When someone refuels the mower they lean on the rear edge of its sheet-metal hood, and this stiffener has to carry that 250 N at mid-width to the hood's side fixings, 594 mm apart. Taking the hood's rear edge as datum, it lies against the flat underside of the 1.5 mm sheet, centred 31 mm forward; at the datum the sheet is folded down into a lip 14 mm deep, over the hood's whole width; the fixings' feet begin 273 mm either side of the middle, and the engine's starter rises to 39 mm below the sheet when the cutting deck is at its highest. One goes into each of 1,000 machines a year, exposed to damp and engine warmth.

A flat strip would add almost nothing in bending, so I fold a channel from 1.5 mm DC01: 40 mm wide, 22 mm deep, open downwards. The load gives 250 × 594 / 4 = 37 N m. The channel alone has a section modulus of about 370 mm³ at its lower edges, so it sees roughly 100 MPa and sags about 1 mm. The hood sheet on top helps further.

At 22 mm deep it stays 17 mm above the starter. The length of 500 mm stops it 23 mm short of the fixings' feet on each side, a gap that the hood sheet has to bridge. At the bow's end the load still gives 125 N × 47 mm = 5.9 N m. A 40 mm strip of flat sheet would yield under that, but together with the hood's 14 mm lip it has a section modulus of about 80 mm³ and sees roughly 70 MPa. Between the bends the web keeps about 34 mm of flat, enough for a row of spot welds to the hood. Both folds are plain and the open side lets water out.

CAD program (CadQuery, mm):

```python
"""Hood bow. A channel whose web lies under z = 0, the underside of the hood's sheet. The origin is at the bow's middle; x runs to the rear, and the hood's rear edge is at x = 31."""

import cadquery as cq

HOOD_T = 1.5
BOW_W = 40
BOW_H = 22
BOW_L = 500

# The inside radius is one thickness.
inside = (
    cq.Workplane("XY", origin=(0, 0, -BOW_H))
    .box(BOW_W - 2 * HOOD_T, BOW_L, BOW_H - HOOD_T, centered=(True, True, False))
    .faces(">Z").edges("|Y").fillet(HOOD_T)
)

bow = (
    cq.Workplane("XY", origin=(0, 0, -BOW_H))
    .box(BOW_W, BOW_L, BOW_H, centered=(True, True, False))
    .faces(">Z").edges("|Y").fillet(2 * HOOD_T)
    .cut(inside)
)

result = bow
```
